The first axis of a robot must turn a little past ±180° before it is stopped. A pin on the turning part pushes a loose slider to the end of a fixed track, from either side. Design the slider.

- Datum: the track's floor, at its middle.
- Track: a channel 38 mm wide, 176 mm long and 20.1 mm high, under a roof whose top is at 32 mm. The slot in the roof is 26 x 132 mm. All corners have 8 mm radius.
- Pin: 40 mm diameter, on a 296 mm radius about the axis, its lower end 36 mm above the floor.
- The axis must stop 2° past 180° both ways.
- Turning parts pass 95 mm above the floor.
- Peak drive torque: 12 kN m.
- It must not lift out or jam; dust and grease are present.
- 400 a year.

Two degrees at 296 mm put the pin 10 mm past the middle. Pin and nose together take 20 + 18 = 38 mm, so a 36 mm long nose needs 48 mm of travel. That is what the 132 mm slot leaves it, and an 80 mm foot has the same travel in its channel, so both reach their ends together.

The foot is 37.6 mm wide and 19.7 mm high, and the nose 25.6 mm wide. This leaves 0.2 mm a side to slide in. The foot is wider than the slot, so the roof keeps it in.

The nose rises to 60 mm and overlaps the pin by 24 mm. The pin pushes with 12 kN m / 0.296 m = 40.5 kN, about 29 mm above the foot. The nose's section modulus is 4,700 mm³, which gives 250 MPa. Quenched and tempered 42CrMo4 holds that without later heat treatment, so the piece is milled from bar in that state and blackened. Its 8 mm corners match the track's.

The model, in FreeCAD:

```python
"""Stop slider."""

import FreeCAD as App
import Part
from FreeCAD import Vector

CENTRE = (0, 0)
STOP_FOOT = (37.6, 80)
STOP_FOOT_H = 19.7
STOP_NOSE = (25.6, 36)
STOP_NOSE_H = 60
STOP_CORNER = 8


def centred(width, depth, height, radius, centre=CENTRE):
    """A block standing on z = 0 with rounded upright edges."""
    u, v = centre
    block = Part.makeBox(width, depth, height, Vector(u - width / 2, v - depth / 2, 0))
    upright = [e for e in block.Edges if abs(e.CenterOfMass.z - height / 2) < 0.001]
    return block.makeFillet(radius, upright)


foot = centred(*STOP_FOOT, STOP_FOOT_H, STOP_CORNER)
nose = centred(*STOP_NOSE, STOP_NOSE_H, STOP_CORNER)

result = foot.fuse(nose).removeSplitter()
Part.show(result)
```
